Children and teachers push this double-sided arm on a servo's output by thumb, then secure it with a 2.6 mm tapping screw into the shaft's end. The shaft has a 25-tooth spline, at its foot 5.9 mm over the teeth and 5.4 at the roots, running 4.1 mm down from the shaft's end and narrowing by 0.6° a side towards it, and a fixed ring 12.8 mm across lies 4.3 mm below that end; a lid leaves 5.5 mm above it. Links of 1.2 mm wire hook in at a choice of distances, the outermost between 14 and 16.7 mm from the axis, where the pull reaches 25 N; indoors, 200,000 a year.

The spline's small teeth carry the full torque, 25 N x 16.4 mm = 0.41 N m, so the arm is moulded in PA6-GF30 rather than a soft grade. The socket is 3.7 mm deep and 0.01 mm under the spline's size, a push fit, with a cone at its mouth to find the teeth. The hub then ends 0.6 mm above the fixed ring.

Each arm has four 1.4 mm holes at 3 mm pitch, from 7.4 to 16.4 mm. The arms are 2.2 mm thick and taper outwards, since the bending moment falls towards the tip. At the innermost hole an arm is about 8 mm wide, and the stress is 25 x 9 / (2.2 x 8² / 6) = 10 MPa.

A 6 mm recess takes the screw's head over a 0.8 mm floor. A low ring stands round it in a shallow groove.

The model, in CadQuery:

```python
"""Horn. z = 0 is the hub's lower end, and the shaft's end comes at z = 3.7. SPLINE_Z, SPLINE_TOP_Z and HORN_Z are heights above the servo's base."""

import math
import cadquery as cq

DRAFT = 0.6
SMALL_LEAD_IN = 0.15
SPLINE_TEETH, SPLINE_D, SPLINE_ROOT_D = 25, 5.9, 5.4  # 25T servo spline
SPLINE_Z = 39.1
SPLINE_TOP_Z = 43.2
HORN_HUB_D, HORN_ARM_Z, HORN_T, HORN_EDGE_R = 8.8, 3.3, 2.2, 0.3
HORN_DISC_D, HORN_ROOT_R, HORN_TIP_R = 13.0, 5.0, 2.8
HORN_HOLES, HORN_HOLE_D, HORN_FIRST_HOLE, HORN_HOLE_PITCH = 4, 1.4, 7.4, 3.0
HORN_REACH = HORN_FIRST_HOLE + (HORN_HOLES - 1) * HORN_HOLE_PITCH
HORN_RECESS_D, HORN_FLOOR, HORN_SCREW_D = 6.0, 0.8, 3.0
HORN_RING_D, HORN_RING_H, HORN_GROOVE_D, HORN_GROOVE_DEPTH = 7.4, 0.3, 8.8, 0.4
HORN_SOCKET_H, HORN_GRIP, HORN_LEAD_IN = 3.7, 0.01, 0.5  # a thumb seats it with about 35 N
HORN_Z = SPLINE_TOP_Z - HORN_SOCKET_H


def polar(radius, angle):
    return radius * math.cos(angle), radius * math.sin(angle)


def drafted(outline, start, end, angle=DRAFT):
    """A prism of the outline (counterclockwise points) from z = start to z = end that narrows on its way."""
    inset = abs(end - start) * math.tan(math.radians(angle))
    count = len(outline)
    near = [cq.Vector(x, y, start) for x, y in outline]
    normals = [(near[(k + 1) % count] - near[k]).cross(cq.Vector(0, 0, 1)).normalized() for k in range(count)]
    far = []
    for k in range(count):
        before, after = normals[k - 1], normals[k]
        shift = (before + after) * (inset / (1 + before.dot(after)))
        far.append(near[k] - shift + cq.Vector(0, 0, end - start))
    loops = [near, far] + [[near[k - 1], near[k], far[k], far[k - 1]] for k in range(count)]
    faces = [cq.Face.makeFromWires(cq.Wire.makePolygon(loop, close=True)) for loop in loops]
    return cq.Workplane(obj=cq.Solid.makeSolid(cq.Shell.makeShell(faces)))


def spline_outline(under):
    """The 25 serrations, smaller in diameter by under."""
    pitch = 2 * math.pi / SPLINE_TEETH
    tooth = [(SPLINE_ROOT_D, -0.4), (SPLINE_D, -0.1), (SPLINE_D, 0.1), (SPLINE_ROOT_D, 0.4)]
    return [polar((d - under) / 2, (k + part) * pitch) for k in range(SPLINE_TEETH) for d, part in tooth]


face_z = HORN_ARM_Z + HORN_T

# Two tapered arms, blended into a round middle
disc_r = HORN_DISC_D / 2
lean = math.acos((HORN_ROOT_R - HORN_TIP_R) / HORN_REACH)
root_x, root_y = polar(disc_r, lean - math.acos(HORN_ROOT_R / disc_r))  # where the arm's side leaves the disc
tip_x, tip_y = polar(HORN_TIP_R, lean)
tip_x += HORN_REACH
end_x = HORN_REACH + HORN_TIP_R
horn = (
    cq.Workplane("XY", origin=(0, 0, HORN_ARM_Z))
    .moveTo(root_x, -root_y)
    .lineTo(tip_x, -tip_y)
    .threePointArc((end_x, 0), (tip_x, tip_y))
    .lineTo(root_x, root_y)
    .threePointArc((0, disc_r), (-root_x, root_y))
    .lineTo(-tip_x, tip_y)
    .threePointArc((-end_x, 0), (-tip_x, -tip_y))
    .lineTo(-root_x, -root_y)
    .threePointArc((0, -disc_r), (root_x, -root_y))
    .close()
    .extrude(HORN_T)
    .edges("|Z")
    .edges(cq.selectors.BoxSelector((-disc_r, -disc_r, 0), (disc_r, disc_r, face_z)))
    .fillet(HORN_TIP_R)
    .faces(">Z")
    .edges()
    .fillet(HORN_EDGE_R)
)
hub_end_r = HORN_HUB_D / 2 - HORN_ARM_Z * math.tan(math.radians(DRAFT))
horn = horn.union(cq.Workplane(obj=cq.Solid.makeCone(hub_end_r, HORN_HUB_D / 2, HORN_ARM_Z)))

# Ring round the screw recess, standing in a shallow groove
groove_floor = cq.Workplane("XY", origin=(0, 0, face_z - HORN_GROOVE_DEPTH))
horn = (
    horn.cut(groove_floor.circle(HORN_GROOVE_D / 2).extrude(HORN_GROOVE_DEPTH))
    .union(groove_floor.circle(HORN_RING_D / 2).extrude(HORN_RING_H + HORN_GROOVE_DEPTH))
    .faces(">Z")
    .workplane(origin=(0, 0, 0))
    .cboreHole(HORN_SCREW_D, HORN_RECESS_D, face_z + HORN_RING_H - HORN_SOCKET_H - HORN_FLOOR)
    .pushPoints([(side * (HORN_FIRST_HOLE + k * HORN_HOLE_PITCH), 0) for side in (-1, 1) for k in range(HORN_HOLES)])
    .hole(HORN_HOLE_D)
)

# 25T splined socket, a push fit on the shaft
lead_in_r = SPLINE_D / 2 + SMALL_LEAD_IN
horn = horn.cut(drafted(spline_outline(HORN_GRIP), SPLINE_Z - HORN_Z, HORN_SOCKET_H)).cut(
    cq.Workplane(obj=cq.Solid.makeCone(lead_in_r, lead_in_r - HORN_LEAD_IN, HORN_LEAD_IN))
)

result = horn
```
